Twelve side rollers keep the stages of a lift mast centred. Each turns in a bracket with a flat base, 156 x 40 mm, held to a flat steel face by two M8 screws, 68 mm either side of its middle. The roller must end 0.2 mm from the rail that it runs on.

Welded stages never come out alike, so the bracket's distance from its face has to be set at each place during assembly. The nominal gap under the base is 2 mm. Design the piece that fills it.

It is pressed with up to 29 kN when a load is reached sideways, thousands of times a year, and must not settle or work loose. Dealers must be able to exchange it. The mast stands indoors. At 400 masts a year we need 4,800.

A flat shim of the right thickness does this with nothing to adjust or slip later. It is cut from S235 sheet, 2 mm at the nominal gap. Where a stage differs, another sheet thickness alone is too coarse: sheet comes in steps of about 0.5 mm, which can leave the roller 0.25 mm off, more than its whole play. So shims of the same outline must also be stocked in 0.1 and 0.2 mm stainless strip. Fitters add them to the next thinner sheet and measure the pack, which brings it within 0.05 mm.

It has the base's full outline, 156 x 40 mm, with 4 mm corner radii. The 29 kN then spreads over about 6,100 mm², which is 4.8 MPa, so mild steel will not settle.

Two round 9 mm holes, 136 mm apart, take the bracket's screws. Open slots would let a shim be changed with the screws only loosened, but a loose screw could then let it creep out. With closed holes it cannot leave.

Zinc plating protects it and adds little thickness, where paint would upset the 0.2 mm play.

The part in build123d (millimetres):

```python
"""Roller shim."""

from build123d import *

CLEAR = {3: 3.4, 4: 4.5, 6: 6.6, 8: 9, 10: 11, 12: 13.5, 16: 17.5, 20: 22}  # clearance holes by thread
SIDE_BRACKET = (156, 40, 10)
SIDE_SCREWS = (-68, 68)
SHIM_T = 2


def outline(*corners):
    """A sketch with straight sides; a corner's third number is its radius."""
    with BuildSketch() as sketch:
        Polygon(*[c[:2] for c in corners], align=None)
        for corner in corners:
            if len(corner) > 2:
                fillet(sketch.vertices().sort_by_distance((*corner[:2], 0))[0], corner[2])
    return sketch.sketch


def panel(u0, u1, v0, v1, radius=0):
    return outline(*[(u, v, radius) if radius else (u, v) for u, v in ((u0, v0), (u1, v0), (u1, v1), (u0, v1))])


def through(d, *points):
    """Holes right through, along z."""
    with Locations(*points):
        Cylinder(d / 2, 12000, mode=Mode.SUBTRACT)


def box_of(u, v, long, wide):
    return u - long / 2, u + long / 2, v - wide / 2, v + wide / 2


bracket = SIDE_BRACKET
screws = SIDE_SCREWS
d = 8

with BuildPart() as shim:
    extrude(panel(*box_of(0, 0, *bracket[:2]), 4), SHIM_T)
    through(CLEAR[d], *[(u, 0) for u in screws])

result = shim.part
```
